This cross member ties the two legs of a driverless stacker together at the foot of the mast and closes the base between its end plates. Heights are from the floor, widths from the truck's centre-plane. The legs are solid bars 88.9 mm wide, centred at ±195 mm, with undersides at 18 mm and tops at 78.3 mm, and they run through to the member's front face. A floor deck lies on it with its underside at 102.3 mm, and the end plates' inner faces are at ±401 mm. The mast's feet and uprights and a cross bar between the legs butt against its fork-side face. All these joints are welded. When a toe jack lifts one side of the truck, it pushes up with 3.4 kN at 410 mm from the centre. The truck drives over charging plates 20 mm high, which lie outside the legs. 200 a year.

Everything meets this part in one upright plane, so it can be a single flat plate, laser-cut from 15.9 mm S355. It fills the height from 30 mm, which clears the charging plate by 10, up to the deck's underside, and runs 802 mm from end plate to end plate.

Two notches, open below, drop over the legs. They are 89.3 mm wide, 0.2 mm of play a side, so the plate locates the legs in the jig and the weld closes the gap. About 24 mm of plate stays above each leg and keeps the beam in one piece.

The jack is the clear load case. From its point to the leg's flank is 171 mm; 3400 × 171 / 13 800 mm³ gives 42 MPa in the full 72 mm depth. Over the leg, the 24 mm strip has only 1520 mm³ and alone would see 382 MPa, more than the 355 at which S355 yields. So the weld to the leg bears load and doesn't only fill the gap: with the strip pressed at about 90 mm height, the plate's lower edge pulls on the leg's flank with 3400 × 171 / 60 = 9.7 kN. The weld must run down the whole outer flank of each leg and on under the plate's lower edge. The edges are broken by 0.3 mm.

The model, in CadQuery:

```python
"""Front beam. Base cross plate, notched over the legs.

It is drawn lying flat: x runs across the truck from its centre-plane, y up from the floor, z toward the forks."""

import cadquery as cq

T13 = 12.7
T16 = 15.88
T19 = 19.05
EDGE_BREAK = 0.3  # on the cut edges that a hand meets
SIDES = (-1, 1)
GROUND, DECK_TOP, FOOT_HALF = 30, 115, 420
DECK_LOW = DECK_TOP - T13
LEG_Y, LEG_W, LEG_H, LEG_LOW = 195, 88.9, 60.325, 18
LEG_TOP = LEG_LOW + LEG_H

notches = (
    cq.Workplane("XY")
    .pushPoints([(side * LEG_Y, (GROUND + LEG_TOP) / 2) for side in SIDES])
    .rect(LEG_W + 2 * 0.2, LEG_TOP - GROUND)
    .extrude(T16)
)

beam = (
    cq.Workplane("XY")
    .moveTo(0, (GROUND + DECK_LOW) / 2)
    .rect(2 * (FOOT_HALF - T19), DECK_LOW - GROUND)
    .extrude(T16)
    .cut(notches)
    .faces("|Z")
    .edges()
    .chamfer(EDGE_BREAK)
)

result = beam
```
